We need the propeller blade for the two clockwise rotors of a 62 kg drone, two blades a rotor, 40,000 a year.

The blade swings on a 10 mm steel sleeve whose axis is parallel to the rotor's and 36 mm from it. Two plates hold it, 16 mm apart. That gap also takes a 1 mm washer, 26 mm across, on each face of the blade, and a spring that needs 1.7 mm. Neighbouring rotor axes are 1,315 mm apart, and the tips must never meet. Folded back along its arm, the blade has 636 mm from the rotor's axis to the hinge pin.

Each rotor has to lift 152 N in hover at about 1,760 rpm with no more than 8 N m, and about 275 N at 2,350 rpm. Blades meet rain, dust and the odd maize leaf, and farmers replace them often.

A large, slow rotor needs the least power, so I go close to the limit: 1,270 mm across, which leaves 45 mm between neighbours. The blade then reaches 599 mm from its pivot and fits along the folded arm.

Because blades are replaced often, it is one moulding in filled nylon, gated at the root. It is listed as PA6-GF30, but a carbon-filled grade is meant. The aerofoil is nowhere thicker than 6.5 mm, since a thicker solid section would sink and hold voids. The chord is widest, 100 mm or 96 mm in plan, at 190 mm from the pivot. Pitch falls from 16° to 10° at the tip. The section is thickest at 0.3 of the chord, which keeps the mass forward, against flutter.

The root is 12.3 mm thick to fill the gap, but cored to a 4.6 mm web round the sleeve's boss.

At 2,350 rpm the blade pulls with 0.23 kg × 0.30 m × (246 rad/s)² = 4.2 kN. Just outside the root, about 170 mm² carries it at 25 MPa. Thrust bends the blade there too: 138 N against 4.2 kN lifts it by 0.033 rad. If the sleeve holds the root level, that takes about 0.033 × √(15,000 MPa × 370 mm⁴ × 4,200 N) = 5 N m, which adds 42 MPa on 120 mm³. I therefore count on 67 MPa, which carbon-filled nylon bears once, but perhaps not for millions of turns. Thrust, fatigue and flutter still need a whirl rig.

CAD program (build123d, mm):

```python
"""CW blade. The origin lies on the sleeve's axis, 36 mm out from the rotor's, at half the root's height; X runs to the tip, Z up."""

import math
from functools import cache
from build123d import *

SLEEVE_D = 10
PIVOT_R = 36
ROOT_T = 12.3
ROOT_WEB = 4.6
ROOT_R = 17
PROP_D = 1270
BLADE = [(22, 14, -14, 6, 0), (45, 15, -16, 6.1, 2), (80, 25, -38, 6.5, 13), (125, 34, -60, 6.5, 16), (190, 34, -62, 6.5, 16), (270, 30, -56, 6.5, 15.5), (350, 26, -48, 6.5, 14.5), (430, 21, -40, 6.5, 13.5), (500, 16, -34, 6.5, 12), (555, 9, -30, 5.4, 11), (PROP_D / 2 - PIVOT_R, -7, -27, 2.8, 10)]
ADD = Mode.ADD
CUT = Mode.SUBTRACT
HERE = Location()
FLIP = Rot(180, 0, 0)
SIDE_VIEW = Location(Plane.XZ)


def outline(points, radius=0):
    face = Face(Wire.make_polygon([(x, y, 0) for x, y in points]))
    face = face if face.normal_at().Z > 0 else Face(Wire.make_polygon([(x, y, 0) for x, y in points[::-1]]))
    return face.fillet_2d(radius, face.vertices()) if radius else face


def rect(x0, x1, y0, y1, radius=0):
    return outline([(x0, y0), (x1, y0), (x1, y1), (x0, y1)], radius)


def prism(face, z0, z1, draft=0, at=HERE, mode=ADD):
    """Extrudes a face that lies at z0 to z1, narrowing by the draft."""
    rise = Vector(0, 0, abs(z1 - z0))
    solid = Solid.extrude_taper(face, rise, draft) if draft else Solid.extrude(face, rise)
    add(at * Pos(0, 0, z0) * (solid if z1 > z0 else solid.mirror(Plane.XY)), mode=mode)


def posts(spots, d, z0, z1, draft=0, at=HERE, mode=ADD):
    """Round bosses or holes, d across at z0, narrowing by the draft toward z1."""
    high = abs(z1 - z0)
    solid = Solid.make_cone(d / 2, d / 2 - high * math.tan(math.radians(draft)), high) if draft else Solid.make_cylinder(d / 2, high)
    add([at * Pos(x, y, z0) * (HERE if z1 > z0 else FLIP) * solid for x, y in spots], mode=mode)


def post(d, z0, z1, draft=0, at=HERE, mode=ADD):
    posts([(0, 0)], d, z0, z1, draft, at, mode)


def camber(row, share):
    """The point of a blade section's mean line at that share of the chord. The line runs out flat at the trailing edge, so that the air doesn't twist the pitch out of the blade."""
    x, lead, trail, _, pitch = row
    y = lead + (trail - lead) * share
    return Vector(x, y, y * math.tan(math.radians(pitch)) + (lead - trail) * min(pitch, 8) / 50 * share * (1 - share) ** 2)


def blade_section(row):
    turns, points = [2 * math.pi * (k + 6) / 24 for k in range(24)], []
    for turn in turns:
        share = (1 - math.cos(turn)) / 2
        points.append(camber(row, share) + Vector(0, 0, row[3] / 2 * math.sin(turn) * (1.42 - 1.1 * share)))  # thickest at 0.3 of the chord, which keeps the mass forward against flutter
    return Wire([Edge.make_spline(points, periodic=True, parameters=list(range(25)))])


@cache
def make_ccw_blade():
    with BuildPart() as p:
        prism(rect(-ROOT_R, 100, -ROOT_R, ROOT_R, ROOT_R - 3), 0, ROOT_T / 2, 0.8)
        prism(rect(4 - ROOT_R, 110, 4 - ROOT_R, ROOT_R - 4, ROOT_R - 7), ROOT_T / 2, ROOT_WEB / 2, 2, mode=CUT)
        post(SLEEVE_D + 8, ROOT_WEB / 2, ROOT_T / 2, 2)
        prism(outline([(24, ROOT_T / 2), (56, ROOT_WEB / 2), (56.1, 0), (110, 0), (110, ROOT_T), (24, ROOT_T)]), -2 * ROOT_R, 2 * ROOT_R, at=SIDE_VIEW, mode=CUT)
        mirror(about=Plane.XY)
        add(Solid.make_loft([blade_section(row) for row in BLADE]))
        post(SLEEVE_D + 0.2, -ROOT_T, ROOT_T, mode=CUT)
    return p.part


part = make_ccw_blade()
plane = Plane.XZ

with BuildPart() as p:
    add(part)
    mirror(about=plane, mode=Mode.REPLACE)

result = p.part
```
